A sliding stay keeps a sheet-steel cabinet door from swinging past 100 degrees. This part, on the door, guides the stay's pin and stops it. Millimetres from the middle of the shut door's outer face: x toward the hinges, y inward, z up.
- Hinge axis: x 252.5, y 11. Door's inner face: y 2.
- The stay turns on a frame pin at x 132, y 38. It is 220 between pins and parallel to the shut door.
- Sliding pin: 6 in diameter, its 10.5 head 3.6 high on top; the stay runs below.
- With the door shut, the frame's lintel begins at z 301, and the lug for the frame pin fills x 117 to 177 at z 294 to 296.
- A 100 N push at the lock, 467 from the hinges, pulls the stay with 100 × 467 / 86 = 543 N.
- Needed: 540 a year.

The stay's geometry sets the slot. With the door shut the pin stands at x = 132 − 220 = −88 mm, and at 100 degrees it has moved to 97.9 mm. The slot runs from −94 to 100.9 mm. Its hinge-side end meets the pin and stops the door; at the other end 3 mm stay free, so the door shuts on its seal and not on the pin.

The slot is 6.4 mm wide, enough for the pin to slide and too narrow for its head.

The part is an angle of 2 mm DC01, laser-cut and bent. A 25 mm leg is welded to the door, and a 50 mm shelf carries the slot at z 296, so the pin's head passes 1.4 mm under the lintel. The shelf ends at x 115, 2 mm short of the frame's lug. That leaves 14 mm of metal behind the stop, where the pin bears with 543 / (6 × 2) = 45 MPa.

Toward the lock the angle runs 80 mm past the slot and stiffens the door's top.

The model, in FreeCAD:

```python
"""Stay track. It stiffens the door's top; the end of its slot is the door's stop.

x and y are measured as in the brief; z = 0 is the shelf's upper face, 296 above the door's middle.
"""

import math
import FreeCAD as App
import Part
from FreeCAD import Vector

SKIN = 2  # painted sheet; every bend's inner radius is one thickness
PIVOT_X = 252.5
PIVOT_Y = 11
PIVOT_D = 6
DOOR_SWING = 100
CHECK_AT = (132, 38)
CHECK_L = 220
CHECK_PLAY = 0.4


def slot(start, end, width, y, z, height):
    """A slot along X between its two extreme ends, extruded upwards from z."""
    r = width / 2
    a, b = start + r, end - r
    wire = Part.Wire([
        Part.makeLine(Vector(a, y - r, z), Vector(b, y - r, z)),
        Part.Arc(Vector(b, y - r, z), Vector(end, y, z), Vector(b, y + r, z)).toShape(),
        Part.makeLine(Vector(b, y + r, z), Vector(a, y + r, z)),
        Part.Arc(Vector(a, y + r, z), Vector(start, y, z), Vector(a, y - r, z)).toShape(),
    ])
    return Part.Face(wire).extrude(Vector(0, 0, height))


def folded(x, width, drop, thickness):
    """Section of a bent sheet across X: a top flange out to y = width and a front flange down to z = -drop."""
    front = SKIN
    bend_y, bend_z = front + 2 * thickness, -2 * thickness

    def bend(radius):
        """The quarter circle's front, middle and top points."""
        d = radius * math.sqrt(0.5)
        return (
            Vector(x, bend_y - radius, bend_z),
            Vector(x, bend_y - d, bend_z + d),
            Vector(x, bend_y, bend_z + radius),
        )

    inner, outer = bend(thickness), bend(2 * thickness)
    top_edge = Vector(x, width, 0)
    top_edge_under = Vector(x, width, -thickness)
    foot = Vector(x, front, -drop)
    foot_behind = Vector(x, front + thickness, -drop)
    wire = Part.Wire([
        Part.makeLine(top_edge, outer[2]),
        Part.Arc(outer[2], outer[1], outer[0]).toShape(),
        Part.makeLine(outer[0], foot),
        Part.makeLine(foot, foot_behind),
        Part.makeLine(foot_behind, inner[0]),
        Part.Arc(*inner).toShape(),
        Part.makeLine(inner[2], top_edge_under),
        Part.makeLine(top_edge_under, top_edge),
    ])
    return Part.Face(wire)


def stay_pin_x(swing):
    """Where the stay's sliding pin lies along the door."""
    u, v, turn = CHECK_AT[0] - PIVOT_X, CHECK_AT[1] - PIVOT_Y, math.radians(swing)
    along, off = u * math.cos(turn) + v * math.sin(turn), v * math.cos(turn) - u * math.sin(turn)
    return round(PIVOT_X + along - math.sqrt(CHECK_L**2 - (off - v) ** 2), 1)


shut, wide = stay_pin_x(0) - PIVOT_D, stay_pin_x(DOOR_SWING) + PIVOT_D / 2
x_min, x_max = round(shut) - 80, round(wide) + 14
track = folded(x_min, CHECK_AT[1] + 14, 25, SKIN).extrude(Vector(x_max - x_min, 0, 0))
track = track.cut(slot(shut, wide, PIVOT_D + CHECK_PLAY, CHECK_AT[1], -SKIN - 1, SKIN + 2))

result = track
Part.show(result)
```
